The inverter is the top tier of a home battery stack, and this part closes it from above. It is what people see first, so it should look like one surface with the case.

z = 0 is the top of the two rails that carry the part.
- Case wall: 559.6 × 364.6 mm outside, corner radius 25.8, upper edge at z −11.8.
- Rails along front and rear: outer faces 181.1 mm from the middle, top outer edges rounded to 3 mm. They hold M3 threads at x 0 and ±195, z −6.3, for countersunk screws with 5.6 mm heads.
- Two steel ribs and an earth tab are welded to the underside.
- Air enters and leaves through the side walls. Live parts lie below; no 12 mm finger may enter.
- Hands touch the lower edge.
- It carries its own weight.
- 1,500 a year. Four other covers in each stack share the outline 560 × 365 mm, R26, with other rim heights: 6,000 a year.

With the four other covers of this outline, 7,500 pieces a year can share one drawing die, and drawing gives closed round corners without a weld. DC01 steel, 1.2 mm thick, draws well and takes the welded ribs and earth tab. Powder coating follows the welding, with the earth tab masked: its blade must stay bare, or the lid has no earth.

At 560 × 365 mm the lid stands only 0.2 mm outside the wall all round. Its rim is 12.5 mm high overall and ends 0.5 mm above the wall's edge: a narrow joint that no finger enters, while the lid still rests on its rails and not on the wall. The top has no openings, as the air uses the side walls.

Inside, the edge between top and rim has a radius of 1.2 mm. That is tighter than the rails' 3 mm, so the lid lies flat on them.

Six 4 mm holes in the rim, three in front and three behind, are countersunk to 5.6 mm so that the heads end flush. They are drilled after drawing, when the rim has its final height. The lower edge is broken by 0.2 mm for the hands.

The part in build123d (millimetres):

```python
"""Inverter lid."""

from build123d import *

WIDTH, DEPTH, CORNER = 560, 365, 26
INVERTER_H = 126
RIM_H = 12.5
SKIN = 1.2
EDGE_BREAK = 0.2  # brushed onto the cases' cut edges where a hand meets them
LID_SCREW_XS = (-195, 0, 195)
RIM_SCREW_Z, RIM_HOLE, RIM_SINK = INVERTER_H - 7.5, 4, 5.6


def outline(inset):
    with BuildSketch() as sketch:
        RectangleRounded(WIDTH - 2 * inset, DEPTH - 2 * inset, CORNER - inset)
    return sketch.sketch


def pan(height):
    """All five covers of a stack are drawn in one die. Here z = 0 is the top face, which lies SKIN above the brief's z = 0, the top of the rails."""
    with BuildPart() as room:
        extrude(Plane.XY.offset(-SKIN) * outline(SKIN), amount=-height)
        fillet(room.edges().group_by(Axis.Z)[-1], SKIN)
    with BuildPart() as part:
        extrude(outline(0), amount=-height)
        fillet(part.edges().group_by(Axis.Z)[-1], 2 * SKIN)
        add(room.part, mode=Mode.SUBTRACT)
        chamfer(part.edges().group_by(Axis.Z)[0], EDGE_BREAK)
    return part.part


with BuildPart() as lid:
    add(pan(RIM_H))
    for s in (-1, 1):
        with Locations(*[Plane((x, s * DEPTH / 2, RIM_SCREW_Z - INVERTER_H), z_dir=(0, s, 0)) for x in LID_SCREW_XS]):
            CounterSinkHole(RIM_HOLE / 2, RIM_SINK / 2, depth=2 * SKIN, counter_sink_angle=90)

result = lid.part
```
